- Job: houses the mains connection on top of a motor, IP55, and is earthed through the motor frame.
- Datum: centre of the frame's seat; (along, across), along positive to the rear.
- Frame: M4 threads at (±23.5, ±20.5). A rubber gasket, 69 x 59 and 1.5 mm thick, is to be squeezed to 1.2. It has 7.6 mm holes at the screws and an opening for the leads from -30 to 15 along, ±13 across.
- Lid: 78 x 67 mm, corner radius 5, M4 screws at (±32, ±26.5).
- Terminal board: 28 x 43 mm, 57 mm across with its two ears, which are 11 mm wide and 4 mm thick; M4 screws through the ears at (-9, ±24.5); its studs rise 21 mm above its underside.
- Installer's gland: M20 x 1.5, with a free way to the studs. An earth screw is needed inside.
- Fan cowl: starts 36 mm behind the datum, its top level with the seat.
- Hosed down; 5,000 a year.

The box must conduct, seal and hold threads, so it is die-cast A380 with 3 mm walls. It is tumbled and left bare, because paint would break the earth path.

Round each frame screw a 7 mm pad stands 1.2 mm proud of the underside and passes through the gasket. The pads set the squeeze and touch the frame metal to metal.

The box is 37 mm high. The board stands on bosses that end 9 mm above the underside, so its studs end 7 mm below the rim. It sits toward the front, which leaves a lane at the rear for the cable. The M20 entry opens into that lane, and the earth screw's boss stands in it. The wall there is thickened to about 5.4 mm, for three and a half threads. The walls lean by 3° for the die, so the entry is tilted with them and the gland seals flat.

The corner bosses for the lid's screws are cored from below, so that they don't become thick lumps.

The model, in build123d:

```python
"""Terminal box. x runs along and y across; z = 0 is the underside, 1.2 mm above the frame's seat."""

import math
from build123d import *

DIE_DRAFT = 2
CLEAR = {4: 4.5, 5: 5.5, 6: 6.6, 8: 9}  # ISO 273 holes
PITCH = {4: 0.7, 5: 0.8, 6: 1, 12: 1.5, 20: 1.5}
TAP_DEPTH = {4: 10.5, 5: 12, 6: 10}  # blind threads; the drill goes three pitches further
BOX, BOX_H, BOX_WALL, BOX_DRAFT, BOX_R = (78, 67), 37, 3, 3, 5
RUBBER_GAP = 1.2
STOP_D = 7
LID_SCREWS = [(u, v) for u in (-32, 32) for v in (-26.5, 26.5)]
ENTRY_U, ENTRY_H, ENTRY_D, ENTRY_PAD, ENTRY_WALL = 14, 18, 20, 26, 7  # M20 x 1.5 for the installer's gland
ENTRY = Pos(ENTRY_U, (BOX_H - ENTRY_H) * math.tan(math.radians(BOX_DRAFT)) - BOX[1] / 2, ENTRY_H) * Rot(X=90 + BOX_DRAFT)  # square to the wall, so that the gland seals
BOX_SCREWS = [(u, v) for u in (-23.5, 23.5) for v in (-20.5, 20.5)]
BOX_WINDOW, BOSS_D, BOSS_H = (-30, 15, -13, 13, 3), 9, 9
CORNER_BOSS = 5.5
CORNER_CORE_D = 3
CORNER_CORE_H = 20
CORNER_CORES = [(u, v) for u in (-33, 33) for v in (-27.5, 27.5)]
BOARD_U, BOARD_V = -9, 24.5  # the board lies across the front end and leaves the entry a free lane
BOARD_SCREWS, EARTH_SCREW = [(BOARD_U, -BOARD_V), (BOARD_U, BOARD_V)], (27, 0)


def tan(degrees):
    return math.tan(math.radians(degrees))


def outline(corners):
    """A face through (u, v) or (u, v, radius)."""
    points = [corner[:2] for corner in corners]
    clockwise = sum(a[0] * b[1] - a[1] * b[0] for a, b in zip(points, points[1:] + points[:1])) < 0
    with BuildSketch() as face:
        Polygon(*points[::-1 if clockwise else 1], align=None)
        for u, v, *radius in corners:
            if radius:
                fillet(face.vertices().sort_by_distance((u, v, 0))[0], *radius)
    return face.sketch


def prism(corners, start, end, taper=0):
    """An outline extruded along z, narrowing by the taper."""
    with BuildPart() as solid:
        with BuildSketch(Plane.XY.offset(start)):
            add(outline(corners))
        extrude(amount=end - start)
        if taper:
            draft(solid.faces().filter_by(Plane.XY, reverse=True), Plane.XY.offset(start), taper)
    return solid.part


def oblong(u0, u1, v0, v1, *radius):
    return [(u0, v0, *radius), (u1, v0, *radius), (u1, v1, *radius), (u0, v1, *radius)]


def centred(size, *radius):
    return oblong(-size[0] / 2, size[0] / 2, -size[1] / 2, size[1] / 2, *radius)


def to_wall(place, radius):
    """The span of a screw boss that runs out into the wall of a box."""
    return sorted((place - math.copysign(1, place) * radius, 2 * place))


def turned(profile):
    """A solid of revolution about z through (r, z) or (r, z, radius)."""
    with BuildPart() as solid:
        with BuildSketch(Plane.XZ):
            add(outline(profile))
        revolve(axis=Axis.Z)
    return solid.part


def tube(bore, outside, start, end):
    return turned(oblong(bore / 2, outside / 2, start, end))


def drilled(d, depth):
    """A blind hole down from z = 0, with the drill's point."""
    return turned([(0, 0), (d / 2, 0), (d / 2, -depth), (0, -depth - d / 2 / tan(70))])


def tapped(d, depth=None):
    """A blind thread down from z = 0; its core hole goes three pitches further."""
    depth = depth or TAP_DEPTH[d]
    return tube(0, d, -depth, 0) + drilled(d - PITCH[d], depth + 3 * PITCH[d])


def boss(d, height, taper=DIE_DRAFT):
    """A drafted boss on z = 0, d across at its top."""
    return turned([(0, 0), (d / 2 + abs(height) * tan(taper), 0), (d / 2, height), (0, height)])


def box_room():
    inner = [size - 2 * BOX_WALL for size in BOX]
    with BuildPart() as room:
        add(Pos(Z=BOX_H) * Rot(X=180) * prism(centred(inner, 4), 0, BOX_H - BOX_WALL, BOX_DRAFT))
        fillet(room.edges().group_by(Axis.Z)[0], 1)
        add([prism(oblong(*to_wall(u, CORNER_BOSS), *to_wall(v, CORNER_BOSS), CORNER_BOSS), 0, BOX_H, DIE_DRAFT) for u, v in LID_SCREWS], mode=Mode.SUBTRACT)
        add(prism(oblong(ENTRY_U - ENTRY_PAD / 2, BOX[0], -BOX[1], ENTRY_WALL - BOX[1] / 2, 2), 0, BOX_H, DIE_DRAFT), mode=Mode.SUBTRACT)
        add([prism(oblong(u - 5, u + 5, *to_wall(v, 5), 4.5), 0, BOSS_H, 3) for u, v in BOARD_SCREWS], mode=Mode.SUBTRACT)
        add(Pos(*EARTH_SCREW) * boss(BOSS_D, BOSS_H, 3), mode=Mode.SUBTRACT)
        add(Pos(Z=BOX_WALL) * Rot(X=180) * prism(oblong(*BOX_WINDOW), 0, BOX_WALL, 3))
        add([Pos(*p) * tube(0, CLEAR[4], -RUBBER_GAP, BOX_WALL) for p in BOX_SCREWS])
    return room.part


def box_casting():
    with BuildPart() as box:
        add(Pos(Z=BOX_H) * Rot(X=180) * prism(centred(BOX, BOX_R), 0, BOX_H, BOX_DRAFT))
        add([Pos(*p) * boss(STOP_D, -RUBBER_GAP, 5) for p in BOX_SCREWS])
        add([box_room(), *[Pos(*p) * boss(CORNER_CORE_D, CORNER_CORE_H) for p in CORNER_CORES]], mode=Mode.SUBTRACT)  # corners cored from below
    return box.part


with BuildPart() as box:
    add(box_casting())
    add([Pos(*p, BOX_H) * tapped(4) for p in LID_SCREWS], mode=Mode.SUBTRACT)
    add([Pos(*p) * tube(0, 4, 0, BOSS_H) for p in (*BOARD_SCREWS, EARTH_SCREW)], mode=Mode.SUBTRACT)
    add(ENTRY * tube(0, ENTRY_D, -8, 1), mode=Mode.SUBTRACT)

result = box.part
```
